At the top of a robot cell's cable mast, a short jib holds up a bundle of welding hoses on a 6 mm cord. This piece gives the cord a place to hang from, below the jib's free end.

- It is welded under a jib of 30 mm square tube, centred 15 mm in from the jib's end.
- The cord leaves downward from its middle and carries up to 100 N when the arm jerks the bundle.
- Indoors, with spatter and dust; painted together with the mast.
- 1,500 a year.

I saw it from 30 × 30 × 3 mm square tube in S235. Its sides then line up with those of the 30 mm jib and with the jib's end, and it can be welded all round without fitting.

Strength does not size it. The section is about 310 mm², and 270 mm² at the bolt hole, so 100 N is less than 0.4 MPa. The same load bends the M6 bolt that holds the cord with about 30 MPa. The 35 mm length brings the cord's end clear below the jib and leaves enough to hold while it is tacked.

The lower end stays open, so the piece needs no vent hole for welding and holds no water. Both cuts are square. A fitting pushed into the smooth 24 mm bore would hold by friction alone against jerks of 100 N, so a 6.6 mm hole goes straight through two opposite walls, 15 mm above the lower end, for an M6 × 40 bolt with a locknut; the cord is looped over the bolt inside the tube and still leaves from the middle. The hole runs across the jib, where a spanner reaches both ends of the bolt. The loop has only 3 mm to spare on each side, so the inside edge of the lower end is rounded to 2 mm; a sharp one would chafe the cord when the bundle swings. The rounded end must point down when the piece is tacked.

CAD program (FreeCAD, mm):

```python
"""Jib drop."""

import FreeCAD as App
import Part
from FreeCAD import Vector

side, across, wall, length = 30, 30, 3, 35
BOLT_HOLE_D, BOLT_Z, LIP_ROUND = 6.6, 15, 2  # the cord hangs on an M6 bolt, and leaves over the rounded lip


def rounded_box(side, across, length, radius):
    """A box about the z axis, standing on z = 0, with its upright edges rounded."""
    box = Part.makeBox(side, across, length, Vector(-side / 2, -across / 2, 0))
    upright = [e for e in box.Edges if abs(e.CenterOfMass.z - length / 2) < 1e-3]
    return box.makeFillet(radius, upright)


outside = rounded_box(side, across, length, 1.5 * wall)
inside = rounded_box(side - 2 * wall, across - 2 * wall, length, 0.5 * wall)
part = outside.cut(inside)

# the inner edges of the bottom face
lip = [e for e in part.Edges
       if abs(e.CenterOfMass.z) < 1e-3
       and max(abs(e.BoundBox.XMin), abs(e.BoundBox.XMax)) < (side - wall) / 2
       and max(abs(e.BoundBox.YMin), abs(e.BoundBox.YMax)) < (across - wall) / 2]
part = part.makeFillet(LIP_ROUND, lip)

bolt_hole = Part.makeCylinder(BOLT_HOLE_D / 2, across + 2, Vector(0, -across / 2 - 1, BOLT_Z), Vector(0, 1, 0))
part = part.cut(bolt_hole)  # through both walls, across the jib

result = part
Part.show(result)
```
